Each side of our transfer cart hangs on a box girder that runs above the rail. Please design the piece that closes the box from below between the wheels.

The two webs are 12 mm thick, with outer faces 103 mm either side of the rail's centre line. Their lower edge is straight and ends 1034 mm from the cart's middle, where the wheel openings begin. The girder is 552 mm deep here and takes up to 62 kN at mid-span, on wheels 2.6 m apart.

A safety guard bolts on below near each end, with two M16 bolts 50 mm either side of the centre line, 950 mm from the cart's middle. Once the box is welded, nobody can reach inside. The rail's top is 96 mm below the webs; keep 60 mm of that free. 120 a year.

Bending puts this piece in tension: 62 x 2.6 / 4 = 40 kN m over roughly 0.55 m of depth is about 73 kN. A plate of 240 x 16 mm sees 19 MPa from that, so strength does not set its thickness.

The guard bolts do. With the box closed there is no way to hold a nut, so the four M16 holes are tapped straight into the plate, and 16 mm gives a thread one diameter long.

The plate is S355 like a main girder member, laser-cut, then drilled and tapped in a jig. It is 2068 mm long, flush with the wheel openings at both ends. Its 240 mm width stands 17 mm proud of each web, a ledge for the long outer fillet welds. It leaves 80 mm above the rail.

CAD program (CadQuery, mm):

```python
"""Girder flange."""

import cadquery as cq

GIRDER_W = 240
GIRDER_T = 16
NOTCH_Y = 1034
GUARD_Y = 950
GUARD_BOLT = 50
SIDES = (-1, 1)

GUARD_HOLES = [(s * GUARD_BOLT, e * GUARD_Y) for e in SIDES for s in SIDES]

flange = (
    cq.Workplane("XY")
    .rect(GIRDER_W, 2 * NOTCH_Y)
    .extrude(GIRDER_T)
    .faces(">Z")
    .workplane(origin=(0, 0, GIRDER_T))
    .pushPoints(GUARD_HOLES)
    .hole(16)
)

result = flange
```
